This part holds one hip drive of a 30 kg walking robot to the middle of its pelvis. Take the drive's axis as y, measured outward from the robot's middle, with x forward and z up from the axis. The drive's body is 100 mm across and lies inward of its mounting face at y = 52; its nose, 70 mm across, reaches out to y = 57, and eight M4 threads lie on an 88 mm circle. The leg turns from y = 58 outward. At y = 45 a bridge ends, with M4 threads at x = ±9 and ±27, z = 57, and two 4 mm dowels standing out 4 mm at x = ±18, z = 57. Two 10 mm tie bars with M4 threads end there too, at x = ±40, z = -40. The drive's peak is 90 N m. Left and right share one part, turned about the vertical: 400 a year.

Everything must happen between y = 45 and the turning leg at 58. A 12 mm plate of 7075 fills that to y = 57 and is milled from its two faces.

From inside, a recess of 100.6 mm, 7 mm deep, takes the end of the drive's body. It leaves a 5 mm wall for the eight screws, which are countersunk so that nothing stands toward the leg. The outline is 112 x 118 mm, which keeps 5.7 mm of rim at the recess's thinnest places.

The drive's torque reaches the bridge through the two dowels: 90 / 0.036 = 2,500 N each, or 2,500 / (4 x 4) = 156 MPa on the hole's wall. The M4 screws to bridge and ties clamp the joint and take the pull along y. Their heads lie in 5 mm counterbores over a 7 mm grip. The plate is symmetrical fore and aft, so one piece serves both hips.

The model, in CadQuery:

```python
"""Pelvis plate. Carries one hip pitch drive; the same piece on both sides."""

import cadquery as cq

HIP_Y = 106
BOND = 0.05
LEAD_IN = 0.4
CLEAR = {2: 2.4, 3: 3.4, 4: 4.5, 5: 5.5, 6: 6.6}  # ISO 273 medium
COUNTERBORE = {2: 5, 3: 6.2, 4: 7.6, 5: 9.2}
SUNK = 2.24  # ISO 10642 head, in diameters

# hip drive
HIP_D = 100
HIP_NOSE = 70  # pilot of the housing
HIP_FACE = 6  # mounting face, behind the output face
HIP_MOUNT = (4, 8, 88)  # screw, count, circle
NOSE_Z = 1

HIP_RISE = 48  # saddle: its foot to the drive's axis
HIP_FLANGE_Y = HIP_Y - HIP_RISE
PELVIS_HALF = 56
PELVIS_TOP = 62
PELVIS_IN = 45
BRIDGE = 10
BRIDGE_SPOTS = [(x, PELVIS_TOP - BRIDGE / 2) for x in (-27, -9, 9, 27)]
BRIDGE_DOWEL, BRIDGE_DOWELS = (4, 8), [(x, PELVIS_TOP - BRIDGE / 2) for x in (-18, 18)]  # half in each plate, they take the hip's torque
PELVIS_GRIP = 7
TIE_SPOTS = [(-40, -40), (40, -40)]

outer = HIP_FLANGE_Y - NOSE_Z
seat = HIP_FLANGE_Y - HIP_FACE
outside = cq.Workplane(cq.Plane(origin=(0, outer, 0), xDir=(-1, 0, 0), normal=(0, 1, 0)))
inside = cq.Workplane("XZ", origin=(0, PELVIS_IN, 0))

plate = (
    cq.Workplane("XZ", origin=(0, outer, 0))
    .center(0, (PELVIS_TOP - PELVIS_HALF) / 2)
    .rect(2 * PELVIS_HALF, PELVIS_TOP + PELVIS_HALF)
    .extrude(outer - PELVIS_IN)
)
plate = plate.edges("|Y").edges("<Z").fillet(34)
plate = plate.edges("|Y").edges(">Z").fillet(20)

# Bore for the housing's nose, with its lead-in, and the recess for its body
housing = (
    cq.Workplane("XY")
    .polyline([
        (0, outer),
        (HIP_NOSE / 2, outer),
        (HIP_NOSE / 2, seat + LEAD_IN),
        (HIP_NOSE / 2 + LEAD_IN, seat),
        (HIP_D / 2 + 0.3, seat),
        (HIP_D / 2 + 0.3, PELVIS_IN),
        (0, PELVIS_IN),
    ])
    .close()
    .revolve(360, (0, 0, 0), (0, 1, 0))
)
plate = plate.cut(housing)

# Countersunk bolt circle that the drive's housing is screwed to
screw, count, circle = HIP_MOUNT
plate = (
    plate.copyWorkplane(outside)
    .polarArray(circle / 2, 180 / count, 360, count)
    .cskHole(CLEAR[screw], SUNK * screw, 90)
)

# Cap screws into the bridge and the ties
plate = (
    plate.copyWorkplane(outside)
    .pushPoints(BRIDGE_SPOTS + TIE_SPOTS)
    .cboreHole(CLEAR[4], COUNTERBORE[4], outer - PELVIS_IN - PELVIS_GRIP)
)

# Bridge dowels
plate = (
    plate.copyWorkplane(inside)
    .pushPoints(BRIDGE_DOWELS)
    .circle((BRIDGE_DOWEL[0] + BOND) / 2)
    .cutBlind(-BRIDGE_DOWEL[1] / 2 - 0.5)
)

result = plate
```
